Three servo motors drive a robot's wrist through gears in a greased housing. This part closes the housing and carries the motors; 100 a year.

Datum: the wrist shafts' axis on the housing's back face; y down, z outward.

- Housing, 340 mm across, with flats 162 mm above the axis and 168 mm to either side. Its gear room is 282 mm across, with the floor 106 mm below the axis. M8 threads at radius 157, every 30° from 15°, but the lowest two at (±41, 118). Two 8 mm pins at (±157, 0), standing out 9; the one at x = -157 is relieved and bears only along y.
- Motors at radius 90: one on top, the others 120° either side. Each has a 110 mm pilot, 4 long, a 130 mm square flange with its sides along x and y, and four screws M8 on a 145 circle at 45°. Each weighs 10 kg and peaks at 30 N m.
- Pinions up to 92 mm across come and go with their motors.
- A shaft's bearing, 42 mm outside, sits at z 2 to 14 and must slide, as the aluminium arm grows more than the steel shaft.
- Grease is filled and drained from outside.

The three 90 mm distances set the gear meshes, so accuracy of position matters most. The plate is milled from a plasma-cut blank of 6061-T6, and bearing seat, pilots and dowel holes are bored in one set-up, from the housing side. It is painted.

At 22 mm thick it gives the motors' M8 screws full thread and has room for sunk heads. The housing screws sit in 9 mm counterbores, because the motors' square flanges cover some of them.

Each pilot is a through bore of 110.06 mm, so a 92 mm pinion passes with its motor. The central seat is 42.02 mm and 16 mm deep, open toward the housing: the bearing can slide, with 2 mm left behind it and 1.2 mm of straight bore before it, where it goes as the arm warms. The web between this seat and a pilot is 14 mm, but the nearest screw thread of each lower motor leaves only 2.4 mm. On the first plate the bearing is tried in its seat with these motors screwed on.

Two M10 × 1 holes take the filler and drain plugs. Eight of the motors' twelve threads also open into the grease, so their screws go in with sealing threadlocker; the plate lies on flange sealant. The outline follows the 340 mm housing, stands 8 mm over its top flat and 2 mm over those at the sides, and is cut straight 128 mm below the axis.

The model, in CadQuery:

```python
"""Motor plate."""

import math
import cadquery as cq

LEAD_IN = 0.8
MOTOR_PILOT = 110
MOTOR_CIRCLE = 145
MOTOR_SCREW = 8
BEARING_D = 42  # 6004
FLOAT = 0.02  # the seat of a floating bearing is so much over size
EASY = 0.06  # milled registers are so much over size, so that an h7 spigot always enters
BARREL_R = 170
BACK_CIRCLE = 314
MOTOR_PLATE_T = 22


def ring_of(circle, angles, at=(0, 0)):
    return [
        (at[0] + circle / 2 * math.cos(math.radians(a)), at[1] + circle / 2 * math.sin(math.radians(a)))
        for a in angles
    ]


BACK_SCREWS = [(x, min(y, 118)) for x, y in ring_of(BACK_CIRCLE, range(15, 360, 30))]
MOTOR_ANGLES = {"Roll": 270, "Bend": 30, "Flange": 150}  # round the wrist shafts' axis, from x toward y; 270 is on top
TRANSFER = 90  # from the wrist shafts' axis to each motor
PLATE_CHORD = 128  # the motor plate is cut off so far under the wrist shafts' axis
MOTOR_SEATS = ring_of(2 * TRANSFER, MOTOR_ANGLES.values())
MOTOR_SCREWS = [p for at in MOTOR_SEATS for p in ring_of(MOTOR_CIRCLE, (45, 135, 225, 315), at)]
PINS = ring_of(BACK_CIRCLE, [0, 180])
PLUGS = [*ring_of(250, [320]), (0, 100)]  # filler, and drain at the gear room's floor

half_chord = math.sqrt(BARREL_R**2 - PLATE_CHORD**2)
plate = (
    cq.Workplane("XY")
    .moveTo(-half_chord, PLATE_CHORD)
    .threePointArc((0, -BARREL_R), (half_chord, PLATE_CHORD))
    .close()
    .extrude(MOTOR_PLATE_T)
)

# motor pilots
plate = (
    plate.faces(">Z").workplane(origin=(0, 0, 0))
    .pushPoints(MOTOR_SEATS)
    .hole(MOTOR_PILOT + EASY)
    .faces(">Z").edges(cq.selectors.RadiusNthSelector(0))
    .chamfer(LEAD_IN)
)

# floating bearing seat
plate = (
    plate.cut(cq.Workplane("XY").circle((BEARING_D + FLOAT) / 2).extrude(16))
    .faces("<Z").edges(cq.selectors.RadiusNthSelector(0))
    .chamfer(LEAD_IN)
)

# screws, pins and plugs
plate = (
    plate.faces(">Z").workplane(origin=(0, 0, 0))
    .pushPoints(BACK_SCREWS)
    .cboreHole(9, 14, 9)
    .faces(">Z").workplane(origin=(0, 0, 0))
    .pushPoints(MOTOR_SCREWS)
    .hole(MOTOR_SCREW)
    .faces(">Z").workplane(origin=(0, 0, 0))
    .pushPoints(PINS)
    .hole(8)
    .faces(">Z").workplane(origin=(0, 0, 0))
    .pushPoints(PLUGS)
    .hole(10)
)

result = plate
```
